- Turns the driven wheel of a 1 t rail cart; 50 a year. Datum: middle of the wheel, + toward the gearbox.
- Wheel hub: 40 mm H7 bore, 44 mm wide, for a 12 × 8 × 40 mm key; must never creep.
- Two bearings, 35 mm bore, from 72 to 100 mm on each side.
- A 35 mm lip seal runs from 111 to 119 mm.
- The gearbox's hollow shaft, 30 mm bore, starts at 122 mm and is 62 mm deep; key 8 × 7 × 50 mm. Its own mounts take the torque reaction.
- The wheel already stands inside its closed box when the axle goes in from the + side. A loose spacer sleeve may be used on the − side.
- Loads: 7.5 kN at the wheel, 300 N m peak torque. Gearbox and motor, 30 kg, hang on the + end, with their centre of mass about 330 mm from the datum.
- Oil and dust outside the seal.

Assembly from one side decides the steps. A 46 mm collar from 22 to 72 mm is the shoulder for both hub and bearing. From there toward the − end the diameters only fall: 40.05 at the hub, 38, then 35 mm. The axle therefore passes through the wheel, and a spacer gives the far bearing its shoulder. The hub seat is 0.05 mm oversize for a shrink fit, with the key behind it.

With the bearings' middles 172 mm apart, the wheel bends the axle with 7,500 × 172/4 = 320,000 N mm. Counting only the 35 mm left under the keyway, that is 77 MPa. At the gearbox end the keyway leaves 26 mm, and 300 N m twists it with 87 MPa. The drive's weight bends it there with at most 30 × 9.81 × 0.21 = 62 N m, or 36 MPa. C45 carries all this without heat treatment.

I turn it from both ends, 281 mm long, mill the two keyways, harden the seal's track and grind the seats. The 35 mm seat runs on to 122 mm, so the seal gets a ground track. Untreated C45 has only about 200 HB, and with dust about the lip would wear a groove into it: I have the track induction-hardened to at least 55 HRC from 110 to 120 mm before grinding. Blackening protects the rest without building up on the fits.

The model, in build123d:

```python
"""Drive axle."""

from functools import cache
from build123d import *

EDGE = 0.5
FIT = 0.03  # play of the gearbox's hollow shaft on its seat, taken off the axle
HUB_W = 44
HUB_D = 40
COLLAR_D = 46
SHANK_D = 38
HUB_S6 = HUB_D + 0.05  # the wheel is shrunk on at 180 C, H7/s6
JOURNAL_D = 35
BEARING_W = 28
BEARING_X = 72
JOURNAL_M5 = JOURNAL_D + 0.015
WHEEL_KEY, DRIVE_KEY = (12, 8, 40, 5), (8, 7, 50, 4)  # width, height, length, depth in the shaft
DRIVE_D, DRIVE_FROM, DRIVE_TO = 30, 122, 180
DRIVE_KEY_X = (DRIVE_FROM + DRIVE_TO) / 2
AXLE_END = BEARING_X + BEARING_W + 1
AXLE_BODY = [(JOURNAL_M5, -AXLE_END, 2 - BEARING_X), (SHANK_D, 2 - BEARING_X, EDGE - HUB_W / 2), (HUB_S6, EDGE - HUB_W / 2, HUB_W / 2), (COLLAR_D, HUB_W / 2, BEARING_X)]
# The seal's track, from 110 to 120, is induction-hardened to at least 55 HRC before grinding
DRIVE_AXLE = [*AXLE_BODY, (JOURNAL_M5, BEARING_X, DRIVE_FROM), (DRIVE_D - FIT, DRIVE_FROM, DRIVE_TO)]


def contour(steps, bore=False, edge=EDGE):
    """The (radius, z) line of a stepped shaft or bore, with a lead-in on every corner that stands out."""
    sign, line = -1 if bore else 1, []
    for k, (d, z0, z1) in enumerate(steps):
        r = d / 2
        before = sign * (d - steps[k - 1][0]) > 0 if k else True
        after = sign * (d - steps[k + 1][0]) > 0 if k + 1 < len(steps) else True
        line += [(r - sign * edge, z0), (r, z0 + edge)] if before else [(r, z0)]
        line += [(r, z1 - edge), (r - sign * edge, z1)] if after else [(r, z1)]
    return line


def half_section(points):
    with BuildSketch(Plane.XZ) as section:
        Polygon(*points, align=None)
    return section.sketch


def turned(steps, bore=(), edge=EDGE):
    """Half section of a stepped piece; a bore that ends short of the far face is blind."""
    outside, top = contour(steps, edge=edge), steps[-1][2]
    inside = contour(bore, True, edge) if bore else [(0, steps[0][1]), (0, top)]
    if bore and bore[-1][2] < top:
        inside = [*inside[:-2], (bore[-1][0] / 2, bore[-1][2]), (0, bore[-1][2]), (0, top)]
    return half_section(outside + inside[::-1])


def axle(steps, keyways):
    with BuildPart() as shaft:
        revolve(turned(steps), Axis.Z)
        for d, z, (width, height, length, depth) in keyways:
            with BuildSketch(Plane.YZ.offset(d / 2 - depth)):
                with Locations((0, z)):
                    SlotOverall(length, width, rotation=90)
            extrude(amount=height, mode=Mode.SUBTRACT)
    return shaft.part


IDLE_KEYWAYS = [(HUB_D, 0, WHEEL_KEY)]
DRIVE_KEYWAYS = [*IDLE_KEYWAYS, (DRIVE_D, DRIVE_KEY_X, DRIVE_KEY)]


@cache
def make_drive_axle():
    return axle(DRIVE_AXLE, DRIVE_KEYWAYS)


result = make_drive_axle()
```
